An empty hire wheelchair is lashed in the van by a 25 mm webbing strap, looped round a short bar on the front of its battery cover. Your part holds that bar.

The bar is 15 mm thick and 68 mm long, with an M5 thread in each end. Its axis must lie 16 mm in front of the cover's face, level, and centred between two M6 nuts in the frame wall behind the cover. The nuts are 40 mm apart on a level line, and the plastic cover between is drilled for their screws.

The strap pulls forward with 300 N. It must pass behind the bar between the screw heads, which are 10.5 mm across. The part is in plain view near the rider's heels, gets wet and is scraped by shoes. 500 a year.

One strip, laser cut and folded to a U, reaches both the frame's nuts and the bar's ends. It is 304 stainless, tumbled, because shoes would soon scrape through a coating.

The legs stand 68 mm apart inside, so the bar fits between them and is screwed through 5.5 mm holes, 16 mm up. Each leg is 20 mm wide and 26 mm high, with a rounded end.

At 2 mm thick, the base bends where it leaves the screw heads. Half the pull, 150 N, acts 9.75 mm away from the head's edge: 150 × 9.75 / 13.3 = 110 MPa, about half the yield point.

The base lies flat on the cover and spreads the screws' clamping over the plastic. Between it and the bar 6.5 mm remains, enough for the webbing. The screw heads leave 29.5 mm between them.

CAD program (build123d, mm):

```python
"""Handle bracket. Its origin is on the cover's face, midway between the screws: x runs level along the bar, y up the cover, z out from it."""

import math
from build123d import *

SIDES = RIGHT, LEFT = -1, 1
CLEAR = {3: 3.4, 4: 4.5, 5: 5.5, 6: 6.6, 8: 9, 10: 11}
THIN = 2
BEND_R = 4
HANDLE_L = 68
HANDLE_OUT = 16
HANDLE_SCREW_Y = 20


def slope(angle):
    return math.tan(math.radians(angle))


def outline(corners):
    """A face through corners (x, y) or (x, y, radius)."""
    turn = sum(a[0] * b[1] - a[1] * b[0] for a, b in zip(corners, [*corners[1:], corners[0]]))
    face = Face(Wire.make_polygon([c[:2] for c in (corners if turn > 0 else corners[::-1])]))
    for x, y, r in (c for c in corners if len(c) > 2 and c[2]):
        face = face.fillet_2d(r, [face.vertices().sort_by_distance((x, y, 0))[0]])
    return face if face.normal_at().Z > 0 else Face(Wire([e.reversed() for e in face.outer_wire().order_edges()[::-1]]))


def moved_in(path, by, closed=False):
    """Corners (x, y, radius) of a path, moved to its right by so much."""
    out = []
    for k, (x, y, r) in enumerate(path):
        ways = [(Vector(path[(i + 1) % len(path)][:2]) - Vector(path[i][:2])).normalized() for i in (k - 1, k) if closed or 0 <= i < len(path) - 1]
        a, b = ways[0], ways[-1]
        shift = (a + b).cross(Vector(0, 0, 1)) * (by / (1 + a.dot(b)))
        out.append((x + shift.X, y + shift.Y, r and r + by * math.copysign(1, a.cross(b).Z)))
    return out


def strip(middle, width):
    """A band about a path of corners (x, y, radius)."""
    return outline(moved_in(middle, -width / 2) + moved_in(middle, width / 2)[::-1])


def folded(points, thickness, radius=BEND_R):
    """The section of bent sheet that lies to the right of a path."""
    middle = moved_in([(*p, radius + thickness / 2 if 0 < k < len(points) - 1 else 0) for k, p in enumerate(points)], thickness / 2)
    return strip([(x, y, r and radius + thickness / 2) for x, y, r in middle], thickness)


def post(points, d, z0, z1, draft=0, mode=Mode.ADD):
    """Round posts along z, d across at z0, that narrow toward z1 by draft."""
    far, length = d / 2 - abs(z1 - z0) * slope(draft), abs(z1 - z0)
    planes = [Plane((*p, z0), x_dir=(1, 0, 0), z_dir=(0, 0, z1 - z0)) for p in points]
    add([Solid.make_cone(d / 2, far, length, p) if draft else Solid.make_cylinder(d / 2, length, p) for p in planes], mode=mode)


def bore(points, d, z0, z1, draft=0):
    post(points, d, z0, z1, draft, Mode.SUBTRACT)


HANDLE_SCREWS = [(s * HANDLE_SCREW_Y, 0) for s in SIDES]
SIDE_VIEW = Plane.XZ  # x along the bar, y out from the cover, z down the cover


def lengthwise(points, d, x0, x1):
    """Holes along x at points (y, z)."""
    add([Solid.make_cylinder(d / 2, x1 - x0, Plane((x0, y, z), z_dir=(1, 0, 0))) for y, z in points], mode=Mode.SUBTRACT)


y = HANDLE_L / 2 + THIN
with BuildPart() as part:
    extrude(SIDE_VIEW * folded([(y, HANDLE_OUT + 10), (y, 0), (-y, 0), (-y, HANDLE_OUT + 10)], THIN, 2), 10, both=True)
    fillet(part.edges().filter_by(Axis.X).group_by(Axis.Z)[-1], 9.5)
    bore(HANDLE_SCREWS, CLEAR[6], 0, THIN)
    lengthwise([(0, HANDLE_OUT)], CLEAR[5], -y, y)

result = part.part
```
